- Joins the shoulder flange to the elbow flange of a robot arm; four wires run through it.
- Datum: the shoulder flange's face at z = 0. The elbow flange's face lies at z = 261 mm. Both faces are 114 mm across.
- From each face a spigot of 106.35 mm diameter reaches 32 mm into the part.
- Each spigot has two radial 5 mm pin holes, 16 mm from its face, at +40° and −40° from x.
- Bending: 264 N m steady, 730 N m in an emergency stop.
- The payload alone bends the part with 129 N m on average. The tool is 740 mm from the part's middle and may sink 0.3 mm through this bending.
- Coolant mist, 5 to 40 °C.
- 500 a year.

Stiffness decides the section, not strength. With 114 mm outside and a 4 mm wall in 6061-T6, the payload turns the far end by 129,000 × 261 / (69,000 × 2.09 million) = 0.00023 rad. Over 740 mm that is 0.17 mm, inside the 0.3 mm allowed.

Drawn tube already has this form, so it is sawn to 261 mm and only its ends are machined. Each end is bored to 106.5 mm for 33 mm, which leaves 0.15 mm of play on the spigot for adhesive. A 0.5 mm chamfer leads the spigot in, and a short taper joins the socket to the 106 mm bore.

The wall is 3.75 mm at the sockets. There, away from the pin holes, 730 N m gives 730,000 / 34,700 = 21 MPa, and about 2.6 MPa of shear in the adhesive. Two 5 mm holes through the wall at each end take pins, which keep the flange in place if the bond fails.

The model, in CadQuery:

```python
"""Upper arm tube."""

import cadquery as cq

UPPER_ARM = 480
LEAD_IN = 0.5
LARGE_PORT, MEDIUM_PORT = 97, 66
UPPER_TUBE = (114, 4)
LAP = 32
CROSS_PIN, CROSS_PIN_SPREAD = (5, 8), 40  # two flush pins clock each flange in its tube, and bear it if the glue fails
SHOULDER_LINK_SHOULDER, ELBOW_LINK_SHOULDER = 39, 17
UPPER_TUBE_LENGTH = UPPER_ARM - LARGE_PORT - MEDIUM_PORT - SHOULDER_LINK_SHOULDER - ELBOW_LINK_SHOULDER

length = UPPER_TUBE_LENGTH
outer = UPPER_TUBE[0] / 2
bore = outer - UPPER_TUBE[1]
socket = bore + 0.25

tube = (
    cq.Workplane("XZ")
    .polyline([
        (socket, LEAD_IN),
        (socket + LEAD_IN, 0),
        (outer, 0),
        (outer, length),
        (socket + LEAD_IN, length),
        (socket, length - LEAD_IN),
        (socket, length - LAP - 1),
        (bore, length - LAP - 2),
        (bore, LAP + 2),
        (socket, LAP + 1),
    ])
    .close()
    .revolve(360, (0, 0, 0), (0, 1, 0))
)

pin_holes = (
    cq.Workplane("YZ", origin=(outer - CROSS_PIN[1], 0, 0))
    .pushPoints([(0, LAP / 2), (0, length - LAP / 2)])
    .circle(CROSS_PIN[0] / 2)
    .extrude(CROSS_PIN[1] + 1)
)
for side in (-1, 1):
    tube = tube.cut(pin_holes.rotate((0, 0, 0), (0, 0, 1), side * CROSS_PIN_SPREAD))

result = tube
```
